We need the fixed friction ring for the brake of a turning ride. Two equal pieces make one ring: 12 pieces a year.

The datum is the yaw axis. The ring lies on the bearing's fixed outer race, 210 mm across, with twelve M8 screws on a 187 mm circle. A turning spindle, 135 mm across, passes up through the middle. It must be possible to take the ring out sideways with spindle and ride in place.

A caliper that turns with the ride grips the ring with 1,500 N. Its pads are 60 mm long and 30 mm deep radially, centred 130 mm out, and it takes a ring of 6 to 6.5 mm. The torque is 137 N m.

A radial locking pin of 12 mm must find a seat every 10 degrees. Its tip reaches in to 150.5 mm from the axis and draws back to 165.5. Two inductive sensors that read any metal count the same seats. Indoors, no lubrication.

The friction faces cannot be painted, so the ring is 304 stainless, laser-cut from 6.35 mm plate and left bare.

Outside it is 320 mm across, which leaves the drawn pin 5.5 mm clear. The rim has 36 notches, 14 wide and 11 deep. The pin has 1 mm at each side, and its tip stops 1.5 mm short of the notch's floor at 149 mm. The pads' outer corners run at 148 mm, so they never cross a notch.

The 165 mm bore clears the spindle by 15 mm. For removal sideways the ring is in two halves with 0.5 mm between them. They meet in the middle of a notch, so that no tooth is split and the count stays even. Each half has six 9 mm holes, and the nearest lies 10 degrees from the joint.

CAD program (build123d, mm):

```python
"""Brake disc."""

import math
from build123d import *

T6 = 6.35
CLEAR = {3: 3.4, 4: 4.5, 5: 5.5, 6: 6.6, 8: 9, 10: 11}  # clearance holes
SLEW_N = 12
SLEW_PCO = 187
PEDESTAL_BORE = 165
DISC_D, DISC_GAP, NOTCHES, NOTCH = 320, 0.5, 36, (14, 11)  # the notches take the lock's pin, and the speed sensors count them
NOTCH_PITCH = 360 / NOTCHES


def circle_of(n, pcd, start=0):
    return [(pcd / 2 * math.cos(a), pcd / 2 * math.sin(a)) for a in (math.radians(start + 360 * k / n) for k in range(n))]


with BuildPart() as disc:
    with BuildSketch():
        Circle(DISC_D / 2)
        Circle(PEDESTAL_BORE / 2, mode=Mode.SUBTRACT)
        with Locations(*circle_of(SLEW_N, SLEW_PCO, -NOTCH_PITCH)):
            Circle(CLEAR[8] / 2, mode=Mode.SUBTRACT)
        with PolarLocations(DISC_D / 2, NOTCHES):
            RectangleRounded(2 * NOTCH[1], NOTCH[0], 1, mode=Mode.SUBTRACT)
        with Locations((0, DISC_GAP / 2)):
            Rectangle(2 * DISC_D, DISC_D, align=(Align.CENTER, Align.MAX), mode=Mode.SUBTRACT)
    extrude(amount=T6)

result = disc.part
```
